A belt drive's reducer needs a plate to hold it. Take the output axis as datum, seen from the motor's side.

- Reducer: round, 60 mm body, 40 mm pilot 3 mm long, four M5 threads on a 52 mm circle. With its motor it weighs 2.7 kg, centred about 90 mm in front of the plate.
- Above: a horizontal steel bridge whose underside is 25.65 mm over the axis. It reaches 34 mm to the right, and the plate hangs from it. From the rail to its right end, its front edge lies 2 mm behind the plate's front face.
- Left: a frame rail ends 43 mm from the axis.
- Below left: a moving arm, its top 27.35 mm under the axis, comes to 43 mm from the axis, and to 31 mm if it ever runs its shock absorber right in, 12 mm.
- The belt runs 25 mm behind the plate's middle and pulls sideways with up to 680 N.

Two hundred a year, in a damp and dusty hall.

The plate hangs by its top edge, so that edge should be long: 75 mm, from 41 left of the axis to 34 right. I use 8 mm S235, laser-cut and welded under the bridge. The reducer's body reaches 30 mm up, past the plate's top edge, and clears the bridge only by those 2 mm, so the front weld must not stand out past the plate's face. Behind, the weld leaves gaps at the two upper screws, whose heads come within 3 mm of the bridge.

The motor's weight bends it by 27 N × 90 mm = 2.4 N m. Across the pilot hole only 34.7 mm of width is left, which gives about 7 MPa. The belt's 680 N, 25 mm off the plate, twists the top edge with 17 N m, around 11 MPa.

The pilot hole is 40.3, so the reducer centres itself within 0.15 mm all round. The four 5.5 screw holes are drilled in a jig. The lower edge stops 27 below the axis, just above the arm's level, and the lower left corner is cut off at a slant, so the arm's edge has 21 mm beside it there, and still 9 mm with the shock absorber run right in. The reducer's seat is masked from the powder coat.

The model, in FreeCAD:

```python
"""Motor plate. Carries the reducer by its pilot, and hangs under the motor bridge; its lower left corner clears the moving arm."""

import FreeCAD as App
import Part
from FreeCAD import Vector

CLEAR = {3: 3.4, 4: 4.5, 5: 5.5, 6: 6.6, 8: 9, 12: 13}  # clearance holes
TUBE = 40
HALF = TUBE / 2
TOP_Z = 935
TOP = TOP_Z + HALF
PICK_X = 719
PICK_BODY = (36, 83, 187)
PICK_FACE = PICK_X + PICK_BODY[0] / 2
CARRIAGE_Z = 902
BELT_T = 2
PULLEY_D = 30.7
SPACER_T = 10
CLAMP_Z = CARRIAGE_Z + SPACER_T
PULLEY_Z = CLAMP_Z + BELT_T + PULLEY_D / 2
SERVO_X = 820
MOUNT_T = 8
MOUNT_HALF = 34
REDUCER_PILOT = 40
REDUCER_PCD = 52
REDUCER_HOLES = [(x * REDUCER_PCD / 8 ** 0.5, y * REDUCER_PCD / 8 ** 0.5) for x in (-1, 1) for y in (-1, 1)]
PICK_RAIL_X = PICK_FACE + HALF

left, low, top = PICK_RAIL_X + HALF + 2 - SERVO_X, -27, TOP - PULLEY_Z
points = [(left, -8), (-22, low), (MOUNT_HALF, low), (MOUNT_HALF, top), (left, top)]
outline = Part.makePolygon([Vector(x, y, 0) for x, y in points + points[:1]])
plate = Part.Face(outline).extrude(Vector(0, 0, MOUNT_T))

# upright edges at the two lower corners
corners = [e for e in plate.Edges
           if abs(e.CenterOfMass.y - low) < 0.001 and abs(e.CenterOfMass.z - MOUNT_T / 2) < 0.001]
plate = plate.makeFillet(6, corners)

holes = [Part.makeCylinder(REDUCER_PILOT / 2 + 0.15, MOUNT_T + 2, Vector(0, 0, -1))]
for x, y in REDUCER_HOLES:
    holes.append(Part.makeCylinder(CLEAR[5] / 2, MOUNT_T + 2, Vector(x, y, -1)))

result = plate.cut(holes)
Part.show(result)
```
